- Keeps dust off an optical encoder ring in the right hip drive of an exoskeleton.
- Datum: hip axis and the housing's inner face; x rearward, y down, z outward.
- Housing: a flat ear up to z = 4, only above y = -18, with a window through it at x = -9 to 15, y = -47 to -33. Up to z = 10 it reaches 40 mm from the motor axis at x = 72. Two M3 threads at x = 35, y = ±10 open at z = 10. Higher up, housing, barrel flanges and their screw heads reach 33.5 mm from each axis, up to z = 28.5, and a web 10 mm wide runs between the axes, up to z = 23.
- Two fixed barrels, 50 mm across, stand out past the cover at x = 0 and 72.
- A rubber buffer, 10 mm across, is already on its post at x = 36, y = 0.
- These must stay free: a stop at x = -28, y = -29, up to z = 10; the encoder's head, above y = -26, up to z = 23, with its plug pulled out to x = 45; the swinging thigh link, x = 20 to 70, below y = 37, up to z = 10.
- Crank pins sweep past at z = 45.
- Ten a year.

The cover only has to stop dust and knocks, so it is a thin shell: PA12, 1.2 mm thick, laser sintered. Its notches and inner posts come free that way, and no tool is needed for ten a year. It is built with its axes upright, to keep the round openings round.

Its outline is a slot round both axes. The lower part has a radius of 44 mm, to pass the housing's 40 mm; above z = 28 it steps in to 36 mm. It ends at z = 40, which leaves room for screw heads under the crank pins. The mouth stays 0.5 mm off the ear.

Two 9 mm posts stand on the housing at z = 10 and carry the cover, with an end wall of 2.5 mm between them. The openings leave 0.4 mm all round barrels and buffer, so the cover slips on over both. Three notches free the stop, the encoder's head with its plug, and the thigh link.

Alone, the shell would not keep dust out: behind the encoder's head its notch stays open by 28 x 19 mm, the ear's window of 24 x 14 mm lies open at the head's inner side, and below the ear its mouth stands 14 mm off the housing's hip tube (42.8 - 28.5). The ring runs inside that tube, which opens only toward the head. So soft closed-cell foam fills the space round the head, from ear and housing to shell and clear of the stop, and covers the ear's window. It is cut to fit by hand; the program draws the shell alone. The piece over the window is glued to the ear and the rest into the cover, so that cover and head still come off. The piece on the ear ends at y = -44, where the head's bracket begins, since the bracket must lie flat on the ear. None may stand between head and ring, where it would blind the head and rub: that gap of 0.8 mm stays free. Behind the head the foam is a loose piece that reaches 10 mm to the rear, hollowed for the 7 mm of plug that stand out of the head, and slit from one edge for the lead; it is slid back off the plug and drawn out through the notch before the plug is pulled.

The part in CadQuery (millimetres):

```python
"""Right drive cover. It is drawn with y up, like the left one, and the last line mirrors it to y down."""

import cadquery as cq

CLEAR = {3: 3.4, 4: 4.5, 5: 5.5}  # ISO 273 medium holes
AXES = 72  # from the hip axis back to the motor axis
PLUG_H = 14
LOBE_H = 10
BARREL_D = 50
BARREL_PCD = 60
FLANGE_T = 4
DRUM_R, DRUM_WALL, DRUM_FROM, DRUM_TO, DRUM_EDGE = 44, 1.2, FLANGE_T + 0.5, 28, 3  # the cover round the housing
DRUM_STEP_R, DRUM_STEP_TO, DRUM_PLAY = 36, 40, 0.4  # its step round the barrels
DRUM_LID, DRUM_POST_D = 2.5, 9  # the step's end wall and the posts under it carry the cover
DRUM_SCREWS = [(35, -10), (35, 10)]
RING_D = 52
HEAD_L = 36
BRACKET_D = 19
CRANK_STOP = (AXES / 2, 0)
BUFFER_D = 10

DRIVE_AXES = [(0, 0), (AXES, 0)]
DRUM_NOTCHES = [(-DRUM_R, 0, BARREL_PCD / 4, LOBE_H), (-HEAD_L / 2 - 1, HEAD_L / 2 + 2 * PLUG_H, RING_D / 2 - 2, FLANGE_T + BRACKET_D), (AXES / 4, AXES, -DRUM_STEP_R, LOBE_H)]


def drum(inset=0, lid=0):
    """The solid of the drive's cover, that far under its outside and under its end."""

    def tier(radius, top):
        return (
            cq.Workplane("XY", origin=(AXES / 2, 0, DRUM_FROM))
            .slot2D(AXES + 2 * (radius - inset), 2 * (radius - inset))
            .extrude(top - DRUM_FROM)
            .faces(">Z")
            .edges()
            .fillet(DRUM_EDGE - inset)
        )

    return tier(DRUM_R, DRUM_TO - inset).union(tier(DRUM_STEP_R, DRUM_STEP_TO - lid))


def drive_cover():  # with foam round the encoder's head it keeps dust off the ring, and stands on two posts between the barrels
    cover = drum().cut(drum(DRUM_WALL, DRUM_LID))
    for start, end, sill, depth in DRUM_NOTCHES:
        low = sill if sill > 0 else sill - DRUM_R
        cover = cover.cut(
            cq.Workplane("XY", origin=(start, low, 0)).box(end - start, DRUM_R, depth + DRUM_PLAY, centered=False)
        )
    top = cq.Workplane("XY", origin=(0, 0, DRUM_STEP_TO))
    posts = top.pushPoints(DRUM_SCREWS).circle(DRUM_POST_D / 2).extrude(-(DRUM_STEP_TO - LOBE_H))
    return (
        cover.union(posts)
        .copyWorkplane(top)
        .pushPoints(DRUM_SCREWS)
        .hole(CLEAR[3], DRUM_STEP_TO)
        .copyWorkplane(top)
        .pushPoints(DRIVE_AXES)
        .hole(BARREL_D + 2 * DRUM_PLAY, DRUM_LID)
        .copyWorkplane(top)
        .pushPoints([CRANK_STOP])
        .hole(BUFFER_D + 2 * DRUM_PLAY, DRUM_LID)
    )


result = drive_cover().mirror("XZ")
```
